The wide barrel of a turbomolecular pump's casing has to be joined to its narrower inlet neck by a vacuum-tight ring, 400 times a year. Measured from the barrel's top edge, the 304 steel barrel offers a 193 mm counterbore, 4 mm deep, whose floor reaches in to 183 mm, and the 304 neck, 160 mm outside and 153 mm inside, ends at +6 mm; 180 mm rotor blades spin with their tops at -7.5 mm and must get gas out to their tips. Inside is clean high vacuum, outside is room air, the inlet is baked at 100 °C, and the atmosphere pushes the evacuated pump's barrel up against this ring with 0.1 MPa × π/4 × 193² = 2.9 kN.

Since both neighbours are 304, I make the ring of 304 too and weld it to them by TIG from inside, which leaves no crevice open to the vacuum. It is turned, as 400 a year would hardly repay a pressing tool.

A 192.88 mm tail drops into the barrel's counterbore, and the neck stands in a 160.12 mm seat 2 mm deep. Each fit has 0.06 mm a side, so the parts centre themselves for welding. The lower seam lies at -4 mm, 3.5 mm above the blades.

Between the seats the ring is a cone. Its inner face widens from 153 to 183 mm, so gas from the neck can spread to the blade tips. Near the 183 mm edge, where the cone bends most, its wall is 3.2 mm. Taken as a plain cantilever with the whole thrust at the neck, it bends with 2,900 × 15 / (π × 183) = 76 N·mm per mm. That gives 6 × 76 / 3.2² = 45 MPa, against a yield of about 205.

CAD program (build123d, mm):

```python
"""Casing shoulder."""

from build123d import *

WIDE_FIT = 0.12
SHOULDER_H = 8
NECK_D = 160
WELD_SEAT = 2
LAP_D = 193
LAP_H = 4
LEDGE_BORE = 183
ISO_RECESS = 153


def section(*corners):
    """Half section through corners (diameter, z); a third number is a chamfer or, if negative, a radius."""
    with BuildSketch(Plane.XZ) as sketch:
        Polygon(*[(d / 2, z) for d, z, *_ in corners], align=None)
        for d, z, size in (corner for corner in corners if len(corner) == 3):
            (chamfer if size > 0 else fillet)(sketch.vertices().sort_by_distance((d / 2, z, 0))[0], abs(size))
    return sketch.sketch


seat, lap, neck = SHOULDER_H - WELD_SEAT, LAP_D - WIDE_FIT, NECK_D + WIDE_FIT
with BuildPart() as shoulder:
    revolve(section((LEDGE_BORE, -LAP_H), (lap, -LAP_H, 0.5), (lap, 0), (NECK_D + 2, SHOULDER_H), (neck, SHOULDER_H),
                    (neck, seat), (ISO_RECESS, seat), (ISO_RECESS, seat - 2), (LEDGE_BORE, -1)))

result = shoulder.part
```
